This part opens and shuts an air valve by sliding 1 mm in a plastic bore of 7.6 mm that begins 5 mm above the valve's seat. It carries a rubber face 1.5 mm thick for the seat, and a solenoid draws it up against a fixed core, whose 60 degree cone starts 3.8 mm across at 20 mm above the seat and widens to 7.4 mm. A closing spring, 3.2 mm outside, presses on the core's tip and needs 11 mm of length when shut; it gives 0.9 N, and the solenoid a few newtons. A ring with a 6 mm hole, its upper face 5 mm above the seat, must catch the part when the valve is taken off. The air is damp and up to 120 °C; 200,000 a year.

It must be magnetic and must not rust in damp air, which points to 430 stainless steel, turned from bar.

The body is 7.4 mm across, for 0.2 mm of play. A hollow 60 degree cone in its top matches the core's: with 1 mm to travel, the faces are only 0.5 mm apart, so the pull is stronger than between flat ends. The length follows from the stroke. The core's cone enters 2.5 mm, so 20 + 2.5 - 1 - 1.5 = 20 mm.

Below the cone, a 3.5 mm bore houses the spring. A 1.5 mm hole leads on to a 2 mm cross-hole, so that air behind the plunger can escape as it moves.

The lower 4.5 mm are turned down to 5.4 mm and pass through the ring. The shoulder above stands 1 mm clear of the ring when the valve is shut, and lands on it when the valve is removed. The rubber is moulded on over a bonding primer. A hole 3 mm wide and 1.5 mm deep gives the bond more area; its wall is straight, so it would not hold the rubber without the primer.

The model, in CadQuery:

```python
"""Plunger. z = 0 is the steel's lower end, 1.5 mm above the seat when shut; CORE_Z counts from the start of the plastic bore, SEAT_H above the seat."""

from math import radians, tan
import cadquery as cq

SEAT_H = 5
STROKE = 1
PLUNGER = 7.4
TIP_T = 1.5
CORE_Z = 15
SPRING_ROOM = 10
POLE_TIP, POLE_DEPTH, POLE_EDGE = 3.8, 2.5, 0.15  # the core's 60 degree cone enters the plunger and stops it
PLUNGER_L, SPRING_BORE, TIP_STEM, VENT, CROSS_VENT, VENT_Z = CORE_Z + POLE_DEPTH - STROKE + SEAT_H - TIP_T, 3.5, 3, 1.5, 2, 3.2
NOSE = 5.4
NOSE_L = 4.5
LEAD_IN = tan(radians(30))  # slope of the 60 degree cone

POLE_MOUTH = POLE_TIP / 2 + POLE_DEPTH * LEAD_IN

r = PLUNGER / 2
pole = (
    cq.Workplane("XZ")
    .polyline([(0, PLUNGER_L), (POLE_MOUTH, PLUNGER_L), (0, PLUNGER_L - POLE_MOUTH / LEAD_IN)])
    .close()
    .revolve(360, (0, 0, 0), (0, 1, 0))
)
cross_vent = cq.Workplane("YZ", origin=(0, 0, VENT_Z)).circle(CROSS_VENT / 2).extrude(r, both=True)

plunger = (
    cq.Workplane("XY")
    .circle(NOSE / 2)
    .extrude(NOSE_L)
    .faces(">Z")
    .workplane()
    .circle(r)
    .extrude(PLUNGER_L - NOSE_L)
    .faces(">Z")
    .edges()
    .chamfer(POLE_EDGE)
    .faces(">Z")
    .workplane()
    .hole(SPRING_BORE, POLE_DEPTH + SPRING_ROOM)
    .cut(pole)
    .faces("<Z")
    .workplane()
    .hole(TIP_STEM, TIP_T)
    .faces(">Z")
    .workplane()
    .hole(VENT, PLUNGER_L - VENT_Z)  # vents the room behind it
    .cut(cross_vent)
)

result = plunger
```
